Design the top vertebra of a robot's neck, the piece that carries the head. Datum is the neck's roll axis, which runs along y; x is left and z up.

Below, a 12 × 12 mm link ends at z 5 and turns ±30° about a 4 mm pin, 20 mm long, along y. The next vertebra is fixed to the link; its round ends, 14 mm thick with outer rims rounded to a 5 mm radius, lie at x ±18.5 to ±29, centred at z −13. Above, a servo horn faces down at z 37, with M3 threads at x ±7. Round it sits a bearing of 25 mm bore, from z 33 to 37, which takes the 2 kg head.

Two push rods end in 10 mm wide balls at x ±35, y −38, z 23, with screws along x; each pushes up to 71 N with the head upright, and up to 120 N if its servo stalls at the full 50° bow. With 10° of side tilt as well, that grows to 163 N on the lower side. With more tilt it grows further, and at about 21° the servo's crank and the rod fall in line and the force has no bound. Two 15 N gas springs end in the same balls at x ±29, y 22, z 28, with screws tilted 15° up and outward. It shows from outside and should look like a vertebra. Twenty a year.

Six connections point in different directions, and the piece must look like bone. Sintered PA12 makes it in one, where milling would need many set-ups.

Two 4.8 mm ears straddle the link with 0.2 mm a side, and their holes are reamed to grip the pin. The body starts at z 10, while the link's corners swing at a radius of 7.8 mm, so ±30° is free of the link. The round ends then clear those of the next vertebra by 0.8 mm. A 24.7 mm hub is glued into the bearing. Its M3 screws enter from below through 6 mm wells and leave 4 mm of plastic under their heads.

Each horn ends in an 8.6 mm bar facing its ball, with a 10 mm deep pilot for a tapping screw. At the front, 71 N at 25 mm gives 71×25/62 = 29 MPa. That is a peak load, and fatigue is to be tested. A stall at full bow would give 48 MPa, about all that PA12 bears, and with 10° of side tilt 163×25/62 = 66 MPa, which breaks the horn. So the servo's torque must be limited with the pose, to keep each rod within 71 N. Where crank and rod are nearly in line even a small torque is too much, so the controls must also keep bow and tilt together clear of that: at full bow, 10° of tilt at most. The front arms are 10.4 mm thick; the rear ones, with only 15 N, are 7 mm.

The model, in FreeCAD:

```python
"""Atlas. The top vertebra, with horns for the four rods and a seat for the yaw servo's horn."""

import math
import FreeCAD as App
import Part
from FreeCAD import Vector

X, Y, Z = Vector(1, 0, 0), Vector(0, 1, 0), Vector(0, 0, 1)
NECK_ROLL_Z = 163
NECK_TOP = 200
PLAY = 0.3  # room for glue between the hub and its bearing, on the diameter
PILOT = {2.2: 1.7, 2.9: 2.3}  # tapping screws in PA12
PRESS = 0.02
REAMING = 0.06  # left in a printed pin seat
EYES = {5: (14, 7.5, 15, 19, 5), 3: (9, 4.8, 10, 12.4, 3.2), 2: (6, 3.2, 7, 8.4, 2.2)}
HORN_PITCH = 14
VERTEBRAE = (99, 124, 150, 178)
YAW_BEARING = (25, 32, 4)
ATLAS_FRONT = Vector(35, -38, 186)
ATLAS_BACK, ATLAS_BACK_WAY = Vector(29, 22, 191), App.Rotation(Y, -15).multVec(X)


def rod(a, b, d):
    return Part.makeCylinder(d / 2, (b - a).Length, a, b - a)


def pin_seat(a, b, d):
    """A hole that is printed small, and reamed to grip a pin."""
    return rod(a, b, d - PRESS - REAMING)


def vertebra(z):
    block = Part.makeBox(32, 28, 10, Vector(-16, -14, -5))
    block = block.makeFillet(4, [e for e in block.Edges if abs(e.CenterOfMass.x) < 0.01])
    # half section of a trunnion, revolved about x
    points = [(29, 2), (29, 0), (13, 0), (13, 6.5), (17, 6.5), (17, 5.5), (18.5, 5.5), (18.5, 7), (24, 7)]
    sides = Part.makePolygon([Vector(x, 0, r) for x, r in points])
    bend = 5 * math.sqrt(0.5)
    corner = Part.Arc(Vector(24, 0, 7), Vector(24 + bend, 0, 2 + bend), Vector(29, 0, 2)).toShape()
    trunnion = Part.Face(Part.Wire(sides.Edges + [corner])).revolve(Vector(0, 0, 0), X, 360)
    solids = [block, trunnion, trunnion.rotated(Vector(0, 0, 0), Z, 180)]
    return [s.translated(Z * z) for s in solids]


def cheek(y):
    box = Part.makeBox(11, 4.8, 17.5, Vector(-5.5, y, -5.5))
    bottom = [e for e in box.Edges if abs(e.CenterOfMass.z + 5.5) < 0.01 and abs(abs(e.CenterOfMass.x) - 5.5) < 0.01]
    return box.makeFillet(5.4, bottom)


top = NECK_TOP - NECK_ROLL_Z
solids = vertebra(VERTEBRAE[3] - NECK_ROLL_Z)
solids += [cheek(-11), cheek(6.2)]
solids.append(Part.makeCylinder((YAW_BEARING[0] - PLAY) / 2, top - 16, Vector(0, 0, 16)))
holes = []
for centre, out in ((ATLAS_FRONT, X), (ATLAS_BACK, ATLAS_BACK_WAY)):
    x, y, z = centre - Z * NECK_ROLL_Z - out * (EYES[3][2] / 2)
    for s in (-1, 1):
        face, inward = Vector(s * x, y, z), Vector(-s * out.x, 0, -out.z)
        solids.append(rod(face, face + inward * (x - 4), 8.6))
        solids.append(rod(face + inward * (x - 10), Vector(s * 10, math.copysign(8, y), 16), 10.4 if y < 0 else 7))
        holes.append(rod(face, face + inward * 10, PILOT[2.9]))
holes.append(pin_seat(Vector(0, -11, 0), Vector(0, 11, 0), 4))
for x in (-HORN_PITCH / 2, HORN_PITCH / 2):
    holes.append(rod(Vector(x, 0, top), Vector(x, 0, top - 30), 3.4))
    holes.append(rod(Vector(x, 0, top - 4), Vector(x, 0, top - 30), 6))

atlas = solids[0].multiFuse(solids[1:])
for hole in holes:
    atlas = atlas.cut(hole)

result = atlas
Part.show(result)
```
